I need the piece that sits between a boom tube and the clamp of a press-line gripper. It lets a setter turn and tilt the gripper by hand, and must then lock everything when the clamp is tightened.

The tube is 33.4 mm outside, within 0.1. The clamp is two halves with a spherical seat of 44.4 mm diameter, 19 mm long along the tube and centred on your piece. The halves stand 1.2 mm apart and are pulled together with about 12.5 kN. Your piece has to squeeze onto the tube under that force, and slide on easily without it. The clamp's seat must stay fully covered up to 8 degrees of tilt in any direction. The locked joint sees about 13 N m in service, in oil and metal dust. We need 800 a year.

The piece has to fill a 44.4 mm seat and close on a tube, so it is a ball with a bore and one slit. I turn bore and sphere in one chucking, so that they are concentric, from C45 steel, then slit and blacken it.

The bore is 33.6 mm, which clears the largest tube by 0.1. A 3 mm slit through one wall lets the bore close by 3 / π = 0.95 mm, to about 32.7. The smallest tube, 33.3 mm, uses only 0.9 mm of the slit.

Tilt sets the length. The seat's edge lies 25.3 degrees from the ball's middle plane. With 8 degrees more, the sphere must reach 22.2 × sin 33.3° = 12.2 mm each way, so the ball is 24.5 mm long. More length would thin the ends, which are already only 1.7 mm thick before the lead-in. The bore has a 0.4 mm lead-in at both ends.

The part in CadQuery (millimetres):

```python
"""Swivel ball. The tube runs along z."""

import cadquery as cq

LEAD_IN = 0.4
BALL_D = 44.4
BALL_L = 24.5
BALL_SLIT = 3
TUBE_D = 33.4  # drawn boom tube of 1 inch pipe size, within 0.1; it must end at the ball, as the gripper's upper jaw swings up in front of it
BALL_BORE = TUBE_D + 0.2  # the slit lets it close to 32.7

ball = (
    cq.Workplane("XY")
    .sphere(BALL_D / 2)
    .intersect(cq.Workplane("XY").cylinder(BALL_L, BALL_D / 2 + 1))
    .faces(">Z")
    .workplane(origin=(0, 0, 0))
    .hole(BALL_BORE)
    .faces("|Z")
    .edges(cq.selectors.RadiusNthSelector(0))
    .chamfer(LEAD_IN)
    .cut(cq.Workplane("XY").box(BALL_D, BALL_SLIT, BALL_L, centered=(False, True, True)))
)

result = ball
```
